Users of a benchtop centrifuge must be able to see that the rotor has stopped before they release the lid by hand, for example after a power failure. They look down through this window in the lid.

Datum: z = 0 on the underside of the lid's plastic shell, on the window's axis.
- Shell: 3.5 mm thick and flat here, with a 40.2 mm hole. The window goes in from below. The top should leave no ledge that collects dirt.
- Below: a steel sheet with its top at z = -39 mm, and under it a 37 mm opening into the rotor chamber.
- Air: the rotor draws room air across the inside of the lid, from all sides, into that opening. Leave it at least the opening's own area, 1,075 mm².
- Load: a 100 N push from above. Nothing may fly out upwards.
- Wiped with water, detergent and 70% ethanol; room at 2 to 40 °C.
- One per machine, 2,000 a year.

Polycarbonate is clear and tough, and one moulding gives the window, its fixing flange and a skirt. It is smoked but still see-through; how well the rotor shows in poor light has to be tested.

The window is 2.5 mm thick and its top lies flush with the shell, so a cloth meets no step. At 40 mm across it fills the hole with 0.1 to 0.2 mm to spare all round.

A 52 mm flange, 2 mm thick, is bonded under the shell. It is wider than the hole, so the window cannot leave upwards even if the bond fails. A push from above does load the bond: 100 N on the 850 mm² ring is 0.12 MPa, which is low for an adhesive.

The skirt runs down to z = -25 mm and stops 14 mm above the steel sheet. Air passes beneath it through at least π x 36.6 x 14 = 1,610 mm², more than the opening needs. The skirt tapers by about 1° inside and out, so the part leaves its mould cleanly.

The model, in build123d:

```python
"""Sight glass. z = 0 under the shell's crown; air comes in round the liner's rim and passes under its skirt to the eye of the lid."""

from build123d import *

LID_H = 33
LID_CROWN = 12
SHELL_T = 3.5
LINER_T = 2.5
GLASS_D, GLASS_T, GLASS_FLANGE = 40, 2.5, (6, 2)


def turned(*points, rounds=()):
    """A solid of revolution about z through (r, z) points; rounds: (index, radius)."""
    with BuildPart() as solid:
        with BuildSketch(Plane.XZ) as section:
            Polygon(*points, align=None)
            for index, radius in rounds:
                fillet(section.vertices().sort_by_distance(points[index])[0], radius)
        revolve()
    return solid.part


r, low, (wide, thick) = GLASS_D / 2, LINER_T + 14 - LID_H - LID_CROWN + SHELL_T, GLASS_FLANGE

result = turned((0, SHELL_T), (r - 0.1, SHELL_T), (r, 0), (r + wide, 0), (r + wide, -thick), (r + 0.3, -thick), (r - 0.1, low), (r - 1.7, low), (r - 2.2, SHELL_T - GLASS_T), (0, SHELL_T - GLASS_T))
```
